- The shaft of a spherical motor: it carries 0.2 kg at its tip and clamps the ball's cap down. Datum: ball centre, along the shaft.
- Coupling: 10 mm bore, 25 mm outside, grips 10 mm. At 30° of tilt the housing's rim blocks it below 77.7 mm.
- Tilt stop: at 34.5° the shaft lies on a cone, 5 mm from its axis, from 68 to 77.5 mm.
- At that tilt, pole faces pass over the ball at R46, and a coil's corner comes within 6.7 mm of the axis at 51.4 mm.
- Cap: crown at 43.4 mm, 24 mm across, with a 22 mm recess 6.5 mm deep and a 14 mm hole.
- Hub: 13 mm bore from 11 to −20 mm, locked by a set screw.
- Stud: M8, from −27 up to −9 mm. Tightening takes 3 N·m, from above.
- Load: 20 N down on the tip. 5 a year.

Everything on this shaft must either hide under the poles or stay slim beside the coils.

It is turned from stainless 303. A 24 mm collar clamps the cap. Its top is domed to R45.5, so it passes 0.5 mm under the pole faces. A 21.95 mm pilot, 6 mm long, centres the cap and backs the collar, which overhangs it by only 1 mm.

A 12 mm square for a spanner ends at 50 mm, below the coil's corner. From there to 60 mm the shaft is 11.9 mm thick, 0.7 mm clear of that corner.

The last 30 mm is plain, 10 mm in diameter, and fits the stop cone. The tip is at 90 mm, so 12 mm is left for the coupling at 30° of tilt. Beyond that, a coupling on the last 10 mm lands on the rim at 32°, so only the bare shaft reaches the cone: with a coupling on, the tilt stop is missed. The tip must go up to 93 mm. The coupling then starts at 83 mm, and at 34.5° the rim blocks it only below 81.7 mm. Even 20 N sideways at the tip would bend the 10 mm part with only 6 MPa.

The 12.95 mm shank runs down to −20 mm. Its M8 thread, 14 mm deep, takes 11 mm of the stud.

CAD program (CadQuery, mm):

```python
"""Output shaft."""

from math import radians, sqrt, tan
import cadquery as cq

LEAD_IN = 0.5
DRILL_POINT = 118
BALL_R = 45
SHAFT_D, SHAFT_TIP, SHAFT_STEP_D, SHAFT_STEP_Z = 10, 90, 11.9, 60  # the end takes a 10 mm clamp coupling
SQUARE_AF, SQUARE_D, SQUARE_Z = 12, 16, 50  # DIN 475 square, for a 12 mm spanner
COLLAR_D, COLLAR_PROUD = 24, 0.5  # domed like the ball, the collar passes under the upper shoes
PILOT_D, PILOT_L, SHANK_D, SHANK_Z, SHAFT_PLAY = 22, 6, 13, -20, 0.05
STEM_THREAD = 8
SHANK_TAP_DRILL = 6.8
SHANK_DRILLED = 18
SHANK_TAPPED = 14


def leg(hypotenuse, other):
    return sqrt(hypotenuse**2 - other**2)


def point_depth(d):
    return d / 2 / tan(radians(DRILL_POINT / 2))


CROWN_Z = leg(BALL_R, COLLAR_D / 2)
DOME_R = BALL_R + COLLAR_PROUD
COLLAR_Z = leg(DOME_R, SQUARE_D / 2)


def drilled(d, depth, thread=0, thread_depth=0):
    """A blind hole that runs down from z = 0 and ends in the drill's point."""
    mouth = [(thread / 2, 0), (thread / 2, -thread_depth), (d / 2, -thread_depth)] if thread else [(d / 2, 0)]
    return (
        cq.Workplane("XZ")
        .polyline([(0, 0), *mouth, (d / 2, -depth), (0, -depth - point_depth(d))])
        .close()
        .revolve(360, (0, 0, 0), (0, 1, 0))
    )


def cylinder(d, bottom, top):
    return cq.Workplane("XY", origin=(0, 0, bottom)).circle(d / 2).extrude(top - bottom)


collar = cylinder(COLLAR_D, CROWN_Z, COLLAR_Z).intersect(cq.Workplane("XY").sphere(DOME_R))
shank = cylinder(SHANK_D - SHAFT_PLAY, SHANK_Z, CROWN_Z).faces("<Z").edges().chamfer(LEAD_IN)
pilot = cylinder(PILOT_D - SHAFT_PLAY, CROWN_Z - PILOT_L, CROWN_Z).faces("<Z").edges().chamfer(LEAD_IN)
step = cylinder(SHAFT_STEP_D, CROWN_Z, SHAFT_STEP_Z)
tip = cylinder(SHAFT_D, CROWN_Z, SHAFT_TIP).faces(">Z").edges().chamfer(LEAD_IN)
square = (
    cq.Workplane("XY", origin=(0, 0, COLLAR_Z))
    .rect(SQUARE_AF, SQUARE_AF)
    .extrude(SQUARE_Z - COLLAR_Z)
    .intersect(cylinder(SQUARE_D, COLLAR_Z, SQUARE_Z))
)
stem_hole = (
    drilled(SHANK_TAP_DRILL, SHANK_DRILLED, STEM_THREAD, SHANK_TAPPED)
    .rotate((0, 0, 0), (1, 0, 0), 180)
    .translate((0, 0, SHANK_Z))
)

result = collar.union(shank).union(pilot).union(step).union(tip).union(square).cut(stem_hole)
```
